The base of a robot's traverse carriage (300 a year) joins the rails to all that travels. From its centre between the rails, it sits on four ball blocks at x ±122, y ±46, each with M5 threads on 36 x 32 mm; on top it takes a riser by M10 screws at x = -148.5 (y = -46, 46, 100) and x = -44.5 (y = -46, 56, 100), a drive bracket by M8 screws at x = 8 and 92, y = 44, both dowelled, a cable bracket at x = 123, y = 98, and the carriage's earth lead by an M5 screw at x = 88, y = 70. Two 68 mm idlers, 31 mm wide, hang through it at x = -15.6 and 115.6, y = 0; a housing 336 mm wide inside screws to its edges, and position switches sit at both ends and underneath at the rear. Past either end of the stroke, two 32 mm buffers stop the plate's end at y = ±50. Overhung arms tip it with 0.4 kNm, and the drive pulls with up to 1.1 kN.

Tipping puts 400 / 0.092 = 4.3 kN up on one rail's blocks and down on the other's, so the plate must be stiff and its threads deep. I use S235, 19 mm thick after facing. The M10 threads run through the full 19 mm, and 11 mm stays under the heads of the block screws, which are sunk 8 mm.

The outline and a 200 x 34 mm window are cut by laser. The window clears the idlers' rims by 2.3 mm at the ends, as their axes lie above the plate, and 1.5 mm at the sides. Both faces are then machined, because blocks, riser and bracket all take their alignment from them, and 8 mm dowels fix riser and bracket.

The plate is 335.4 mm long, 0.3 mm short of the housing at each side. Notches 6 mm deep at the ends set the switches back. Edge holes are drilled in a jig, and locating faces stay free of paint.

CAD program (FreeCAD, mm):

```python
"""Carriage plate."""

import math
import FreeCAD as App
import Part
from FreeCAD import Vector

PITCH = {3: 0.5, 4: 0.7, 5: 0.8, 6: 1, 8: 1.25, 10: 1.5, 12: 1.75}
CLEAR = {3: 3.4, 4: 4.5, 5: 5.5, 6: 6.6, 8: 9, 10: 11, 12: 13.5}
COUNTERBORE = {4: 8, 5: 10, 6: 11, 8: 15}
PRESS = 0.02
LEAD_IN = 0.4
FRAME_DOWEL = (8, 16)
COVER_PLAY = 0.3                                       # at each side of a cap, cover, lid or housing
TOOTHED_WASHER = (5.3, 10, 1)
BLOCK_HEIGHT, BLOCK_ACROSS, BLOCK_ALONG = 30, 32, 36   # HGH20CA
SENSOR = 17
SENSOR_HOLES = 10.5
FOOT_T = 24
COLUMN_H = 309
HEAD_T = 14
BEAM_W = 140
BEAM_H = 120
SOLE_DEPTH = 1
SEAT_DEPTH = 4
BEAM_Z = FOOT_T + COLUMN_H + HEAD_T - SOLE_DEPTH
TRAVERSE_RAIL_Y = 46
TRAVERSE_RAIL_Z = BEAM_Z + BEAM_H - SEAT_DEPTH
BELT_PITCH = 5
BELT_LAND = 1.5
TRAY_T = 3
CARRIAGE_X, CARRIAGE_Z = 62, TRAVERSE_RAIL_Z + BLOCK_HEIGHT
CARRIAGE_Y0, CARRIAGE_Y1, CARRIAGE_T = -70, 125, 19
CARRIAGE_BLOCK_X = 122
SENSOR_RECESS, SENSOR_Y, HOME_NOTCH = 6, 22, (-32, 22)      # the switch passes between the belt and a buffer
LIMIT_NOTCH = (12, 32)
ZONE_SENSOR_X = -70
PULLEY_X = 112
PULLEY_TEETH = 40
HTD_UNDER = 1.14
PULLEY_D = round(PULLEY_TEETH * BELT_PITCH / math.pi - HTD_UNDER, 1)
IDLER_D = 64
IDLER_RIM = 68
WRAP_SLACK = 0.8
IDLER_X = (PULLEY_D + IDLER_D) / 2 + WRAP_SLACK + BELT_LAND
BRACKET_Y = 18
BRACKET_T = 15
BRACKET_FOOT = (104, 22, 12)
HOUSING_L = 340
HOUSING_T = 2
HOUSING_Z = 497
HOUSING_Y, CARRIAGE_L = CARRIAGE_Y0 - HOUSING_T, HOUSING_L - 2 * (HOUSING_T + COVER_PLAY)
TOW_T = 3
CROSS_W = 70
CROSS_SEAT = 1.5                                       # milled off the crosswise beam, which lies on the riser, under each of its own rails
CROSS_X = CROSS_SEAT - CROSS_W / 2
SENSOR_GAP = 1.5
SENSOR_NOSE = 18
CHAIN_MOVING = 640
CHAIN_TONGUE = 30
TRAVERSE_BEND_X = 840
X, Y, Z = Vector(1, 0, 0), Vector(0, 1, 0), Vector(0, 0, 1)


def bore(d, depth, way, points):
    return [Part.makeCylinder(d / 2, depth, Vector(*p), way) for p in points]


def bolts(m, way, thickness, points, sunk):
    """Clearance holes with counterbores."""
    return bore(CLEAR[m], thickness, way, points) + bore(COUNTERBORE[m], sunk, way, points)


def tapped(m, length, way, points, thickness, gap=0):
    """Blind tapped holes for screws that come through a piece of the given thickness. Threads are plain, at their major diameter."""
    depth = math.ceil(length - thickness - gap + 1.5 * PITCH[m])
    return bore(m, depth, way, points) + bore(core_d(m, PITCH[m]), depth + math.ceil(2 * PITCH[m]), way, points)


def dowels(pin, way, points):
    """Press holes with a lead-in: the dowel is driven home in a blind hole, out of which its other half stands."""
    d, depth = pin[0] - PRESS, pin[1] / 2
    return (bore(d, depth, way, points) + bore(core_d(d, 0.2), depth + 1, way, points)
            + [Part.makeCone(d / 2 + LEAD_IN, d / 2 - LEAD_IN, 2 * LEAD_IN, Vector(*p), way) for p in points])


def core_d(d, less):
    """The drill that comes before tap or reamer."""
    return round((d - less) * 20) / 20


def pairs(a, b):
    return [(i * a / 2, j * b / 2) for i in (-1, 1) for j in (-1, 1)]


def slab(x0, x1, y0, y1, z0, z1, radius=0):
    """A box with its upright edges rounded by radius."""
    box = Part.makeBox(x1 - x0, y1 - y0, z1 - z0, Vector(x0, y0, z0))
    if radius:
        box = box.makeFillet(radius, [e for e in box.Edges if e.BoundBox.ZLength > (z1 - z0) / 2])
    return box


x, belt_x = CARRIAGE_L / 2, PULLEY_X - CARRIAGE_X
riser_x = CROSS_X - CARRIAGE_X
tow_x = TRAVERSE_BEND_X - CHAIN_MOVING - CHAIN_TONGUE / 2 - CARRIAGE_X
foot_y = BRACKET_Y + BRACKET_T + BRACKET_FOOT[1] / 2
housing_z = HOUSING_Z + 7 - CARRIAGE_Z
zone_x, zone_y = ZONE_SENSOR_X - CARRIAGE_X, BEAM_W / 2 + TRAY_T + SENSOR_GAP + SENSOR_NOSE
sensor_pair = (-SENSOR_HOLES / 2, SENSOR_HOLES / 2)

# carriage blocks
holes = bolts(5, -Z, CARRIAGE_T, [(cx + a, cy + b, CARRIAGE_T) for cx, cy in pairs(2 * CARRIAGE_BLOCK_X, 2 * TRAVERSE_RAIL_Y)
                                  for a, b in pairs(BLOCK_ALONG, BLOCK_ACROSS)], 8)
# bracket and riser
holes += dowels(FRAME_DOWEL, -Z, [(belt_x + a, foot_y, CARRIAGE_T) for a in (-26, 26)])
holes += dowels(FRAME_DOWEL, -Z, [(riser_x + a, b, CARRIAGE_T) for a, b in ((-53, -15), (51, 78))])
holes += bore(8, CARRIAGE_T, -Z, [(belt_x + a, foot_y, CARRIAGE_T) for a in (-42, 42)])
holes += bore(10, CARRIAGE_T, -Z, [(riser_x + a, b, CARRIAGE_T) for a in (-53, 51) for b in (-46, 46 if a < 0 else 56, 100)])
# earth and tow plate
holes += tapped(5, 10, -Z, [(150 - CARRIAGE_X, 70, CARRIAGE_T)], TOOTHED_WASHER[2])
holes += tapped(6, 12, -Z, [(tow_x + a, 82 + 16, CARRIAGE_T) for a in (-16, 16)], TOW_T)
# housing
holes += tapped(4, 10, Y, [(a, CARRIAGE_Y0, housing_z) for a in (-154, -48, 42)], HOUSING_T)
for side in (-1, 1):
    holes += tapped(4, 10, X * -side, [(side * x, HOUSING_Y + b, housing_z) for b in (26, 187)], HOUSING_T, COVER_PLAY)
# home, limit and zone switches
for side in (1, -1):
    holes += tapped(3, 22, X * -side, [(side * (x - SENSOR_RECESS), -side * SENSOR_Y + b, 12) for b in sensor_pair], SENSOR)
holes += tapped(3, 22, Z, [(zone_x + a, zone_y, 0) for a in sensor_pair], SENSOR)

plate = slab(-x, x, CARRIAGE_Y0, CARRIAGE_Y1, 0, CARRIAGE_T, 4)
plate = plate.cut(slab(x - SENSOR_RECESS, x, *HOME_NOTCH, 0, CARRIAGE_T))
plate = plate.cut(slab(-x, SENSOR_RECESS - x, *LIMIT_NOTCH, 0, CARRIAGE_T))
reach = IDLER_X + IDLER_RIM / 2 + 0.5
plate = plate.cut(slab(belt_x - reach, belt_x + reach, 1 - BRACKET_Y, BRACKET_Y - 1, 0, CARRIAGE_T, 3))      # window for the idlers
for hole in holes:
    plate = plate.cut(hole)

result = plate
Part.show(result)
```
